Four end pivots of a scissor lift use this pin, which makes 3,200 a year. One member holds the pin fast; the other turns on it through about 40° at each stroke.

Measured from the holding plate's face away from the turning plate: the holding plate is 10 mm thick in two places and 12 mm in the others, with a 15 H7 bore. The turning plate follows with a flanged bush, 15 mm bore and 9 mm long. The outside of the last plate lies 23.4 mm from the datum in every case, and 0.4 mm of end float is wanted there. The turning member must not come off the free end.

On the holding side, 5 mm of height is free round the bore. The worst load is 3.2 kN across the pin, in the middle of the bush, 4.9 mm from the holding plate.

The pin is an overhung stub. At the plate's face it bends with 3.2 kN × 4.9 mm = 15.7 N m, which on 15 mm is 47 MPa. C45 carries that without heat treatment, and bush pressure is 3,200/(15 × 9) = 24 MPa.

It is turned from bar, with a ground shank in two sizes. The first 10 mm measure 15.03 and press into either plate; the rest measures 14.95 and runs in the bush. The running part also passes the bore freely, so only the last stretch needs force. A 22 × 3 mm head stops the press at the right depth, and a 14.5 mm relief under it lets the grinding wheel run out.

The shank is 23.8 mm long, 0.4 mm more than the plates. A washer and screw in the M6 end thread hold the turning member with that float. The screw is set with threadlocker, since the turning member can rub on the washer and work it loose.

The model, in build123d:

```python
"""Pivot pin."""

from functools import cache
from math import radians, tan
from build123d import *

PITCH = {3: 0.5, 4: 0.7, 5: 0.8, 6: 1, 8: 1.25}
DRILL_POINT = 140
LEAD_IN = 0.5
PIN_PRESS = 15.03
PIN_RUN = 14.95
PIN_HEAD = (22, 3)
PIN_SEAT = 10
END_FLOAT = 0.4
PIN_RELIEF = (14.5, 1.1)  # lets the grinding wheel run out under the head
BUSH_FLANGE = (23, 1)
ARM_T = 10
CHEEK_T = 12


@cache
def turned(*profile):
    """A solid of revolution about z through the points (diameter, z)."""
    with BuildPart() as piece:
        with BuildSketch(Plane.XZ):
            Polygon(*[(d / 2, z) for d, z in profile], align=None)
        revolve(axis=Axis.Z)
    return piece.part


def ring(bore, outside, z0, z1):
    return turned((bore, z0), (outside, z0), (outside, z1), (bore, z1))


def rod(d, z0, z1):
    return ring(0, d, z0, z1)


def point_of(d):
    return d / 2 / tan(radians(DRILL_POINT / 2))


def tapped(m, depth, through=False):
    """A tapped hole down from each current location; a blind one is drilled three pitches deeper."""
    core, drilled = m - PITCH[m], depth + 3 * PITCH[m]
    add(rod(m, -depth, 0) if through else turned((0, 0), (m, 0), (m, -depth), (core, -depth), (core, -drilled), (0, -drilled - point_of(core))), mode=Mode.SUBTRACT)


SHORT_PIN = CHEEK_T + BUSH_FLANGE[1] + ARM_T + 2 * END_FLOAT
length = SHORT_PIN

(head, high), (neck, relief) = PIN_HEAD, PIN_RELIEF
with BuildPart() as piece:
    add(turned((0, -high), (head - 1, -high), (head, 0.5 - high), (head, 0), (neck, 0), (neck, relief), (PIN_PRESS, relief), (PIN_PRESS, PIN_SEAT - 0.5), (PIN_RUN, PIN_SEAT),
               (PIN_RUN, length - LEAD_IN), (PIN_RUN - 2 * LEAD_IN, length), (0, length)))
    with Locations((0, 0, length)):
        tapped(6, 12)

result = piece.part
```
